The stator of a small servo motor has twelve teeth, each with its own coil, which is wound before the ring is closed. This is the sheet from which one tooth is stacked.
- Outside: a warmed aluminium frame with a 56 mm bore, which must grip the ring.
- Inside: a rotor 28.4 mm across, with eight poles; air gap 0.4 mm.
- Stack: 57 mm long, held together without rivets or welds.
- Coil: 46 turns of 0.53 mm wire, in layers of up to 13, with 0.2 mm insulation round it.
- Plastic end caps locate by a 1.1 mm peg on the tooth's axis, 26 mm from the centre.
- The teeth must lock into a ring that can be handled before it goes into the frame.
- Field: 200 Hz at rated speed, 333 Hz at most. Low cogging matters.
- About 41 million sheets a year.

Tens of millions of flat pieces mean a fast blanking die. I use 0.5 mm silicon steel with bonding varnish, 114 sheets to a stack, which leaves the die as a solid block.

Each sheet is a T that spans 30°. The tooth is 5.2 mm wide. With eight poles, neighbouring teeth are 120° apart in phase, so the yoke between them carries up to 1/√3 of a tooth's peak flux, which asks for 3.0 mm; it is 3.2 mm deep at the joints. Between shoe and yoke there are 8.2 mm, enough for 13 wires (6.9 mm) and the insulation.

As the coil is wound in the open, no needle has to pass the slot's mouth, so I close that to 0.8 mm against cogging. The bore is 29.2 mm. The outside is 56.08 mm, for a shrink fit of 0.08 mm.

One flank has a round tongue, 1.4 mm across on a 1.1 mm neck, and the other a groove with 0.02 mm of play, so neighbours lock endways on. A 1.2 mm hole takes the cap's peg.

CAD program (build123d, mm):

```python
"""Lamination."""

import math
from build123d import *

FLANGE = 60
FIT = 0.02
SHRINK = 0.08
STATOR_D = 56
SLOTS = 12
SHEET = 0.5
STATOR_BORE, TOOTH_W, SHOE_X, YOKE_X, SLOT_MOUTH = 29.2, 5.2, 15.8, 24, 0.8
TONGUE_D, TONGUE_AT = 1.4, (26.4, 0.45)  # it stands on a neck, and locks in the next segment
PILOT_HOLE = 1.2
PILOT_AT = 26


def lean(depth, angle):
    return abs(depth) * math.tan(math.radians(angle))


def lamination_outline():
    """One T-shaped segment along +x, with a tongue on one flank and a groove in the other."""
    half = 180 / SLOTS
    rim = (STATOR_D + SHRINK) / 2
    shoe = Vector(STATOR_BORE / 2, 0).rotate(Axis.Z, half - math.degrees(SLOT_MOUTH / STATOR_BORE))
    with BuildSketch() as outline:
        Polygon((shoe.X, -shoe.Y), (SHOE_X, -shoe.Y), (SHOE_X, -TOOTH_W / 2), (YOKE_X, -TOOTH_W / 2), (YOKE_X, -lean(YOKE_X, half)), (FLANGE, -lean(FLANGE, half)),
                (FLANGE, lean(FLANGE, half)), (YOKE_X, lean(YOKE_X, half)), (YOKE_X, TOOTH_W / 2), (SHOE_X, TOOTH_W / 2), (SHOE_X, shoe.Y), (shoe.X, shoe.Y), align=None)
        Circle(rim, mode=Mode.INTERSECT)
        Circle(STATOR_BORE / 2, mode=Mode.SUBTRACT)
        with Locations(Vector(*TONGUE_AT).rotate(Axis.Z, half)):
            Circle(TONGUE_D / 2)
        with Locations(Vector(*TONGUE_AT).rotate(Axis.Z, -half)):
            Circle(TONGUE_D / 2 + FIT, mode=Mode.SUBTRACT)
        with Locations((PILOT_AT, 0)):
            Circle(PILOT_HOLE / 2, mode=Mode.SUBTRACT)
    return outline.sketch


with BuildPart() as lamination:
    extrude(lamination_outline(), SHEET)

result = lamination.part
```
